Where an underwater arm's hand turns on its forearm, one ring has three tasks: clamp the bearing, hold the shaft seal and stop the rotation. Datum: the bearing's outer face, positive toward the hand.

- Bearing 20 × 36 × 8; clamp only its outer ring, whose bore is about 28.
- Housing bore 36, ending at 4.8; outside 50; six M3 threads on a 43 circle for M3 × 10 button head screws, heads 1.65 high.
- Shaft 23; lip seal 23 × 32 × 4, with sea water at 3 MPa on the hand's side, needs support behind it.
- The turning flange spans 11.5 to 14 and is 42 in diameter, with six scallops of 6 mm on the 43 circle through which the screws are put in; one lug on it, 18.5° wide, reaches out to 50.
- Rotation to be limited to 161.5° each way, against 10 N m.
- The joint with the housing must be watertight.
- 30 a year.

The ring's own flange begins at 5, while the housing ends at 4.8. That 0.2 makes sure the six screws clamp the bearing and not the housing. An inner relief of 29 keeps the ring off the bearing's turning half, and an O-ring on the spigot seals the bore.

The seal sits in a pocket from 5 to 9. Behind it a wall runs within 0.2 of the shaft, so 3 MPa can't push the lip through.

For the stop, one lug of 18.5° stands up to 14 at the rim, from 45 to 50 in diameter. With an equal lug on the hand, travel is 180 − 18.5 = 161.5° each way. At 10 N m the lugs meet with 10 / 0.02375 = 420 N on 2.5 × 2.5 mm, or 67 MPa, which 6061-T6 bears.

The blank is turned with a full rim; milling leaves only the lug, in one piece with the ring. Polishing follows.

The model, in CadQuery:

```python
"""Wrist gland. Clamps the roller bearing's outer ring, backs the lip seal against the water's pressure, and carries the fixed stop lug.
The bearing's outer face, the brief's datum, lies at z = 156; +z leads toward the hand."""

import math
import cadquery as cq

SLIP = 0.05
WRIST_D = 50
WRIST_END = 165
WRIST_ROLLER = (20, 36, 8)
WRIST_ROLLER_Z = 148
GLAND_Z = 161
GLAND_PCD = 43
WRIST_SEAL = (23, 32, 4)
WRIST_SWING = 161.5
LUG_BORE = 45
LUG_ANGLE = 180 - WRIST_SWING
HAND_Z = (170, 259.5)
CLEAR = {2: 2.4, 3: 3.4, 4: 4.5, 5: 5.5, 6: 6.6, 8: 9}


def sin(angle):
    return math.sin(math.radians(angle))


def cos(angle):
    return math.cos(math.radians(angle))


def groove(bore, z, cord=1.5):
    """Corners of an O-ring groove on a spigot that enters bore: the cord is squeezed by a fifth."""
    half, root = cord * 2 / 3, bore / 2 - 0.8 * cord
    outer = (bore - SLIP) / 2
    return [(outer, z - half), (root, z - half), (root, z + half), (outer, z + half)]


WRIST_ROLLER_END = WRIST_ROLLER_Z + WRIST_ROLLER[2]

z, bore, (shaft, seal_d, _) = WRIST_ROLLER_END, WRIST_ROLLER[1], WRIST_SEAL
edge = 0.4
shaft_r, spigot_r = (shaft + 0.4) / 2, (bore - SLIP) / 2
seal_r, flange_r = seal_d / 2, WRIST_D / 2

# Half section (radius, z), with its broken corners
gland = (
    cq.Workplane("XZ")
    .polyline([
        (shaft_r, z + 0.5),
        (29 / 2, z + 0.5),
        (29 / 2, z),
        (spigot_r - 0.3, z),
        (spigot_r, z + 0.3),
        *groove(bore, z + 2.2),
        (spigot_r, GLAND_Z),
        (flange_r - edge, GLAND_Z),
        (flange_r, GLAND_Z + edge),
        (flange_r, WRIST_END),
        (seal_r + edge, WRIST_END),
        (seal_r, WRIST_END - edge),
        (seal_r, GLAND_Z),
        (shaft_r + 0.2, GLAND_Z),
        (shaft_r, GLAND_Z - 0.2),
    ])
    .close()
    .revolve(360, (0, 0, 0), (0, 1, 0))
)

# Stop lug, toward +y
x, y = sin(LUG_ANGLE / 2), cos(LUG_ANGLE / 2)
lug_r = LUG_BORE / 2
lug = (
    cq.Workplane("XY", origin=(0, 0, WRIST_END))
    .moveTo(lug_r * x, lug_r * y)
    .lineTo(flange_r * x, flange_r * y)
    .threePointArc((0, flange_r), (-flange_r * x, flange_r * y))
    .lineTo(-lug_r * x, lug_r * y)
    .threePointArc((0, lug_r), (lug_r * x, lug_r * y))
    .close()
    .extrude(HAND_Z[0] - WRIST_END)
)

# Screw holes
holes = (
    cq.Workplane("XY", origin=(0, 0, GLAND_Z))
    .polarArray(GLAND_PCD / 2, 0, 360, 6)
    .circle(CLEAR[3] / 2)
    .extrude(WRIST_END - GLAND_Z)
)

result = gland.union(lug).cut(holes)
```
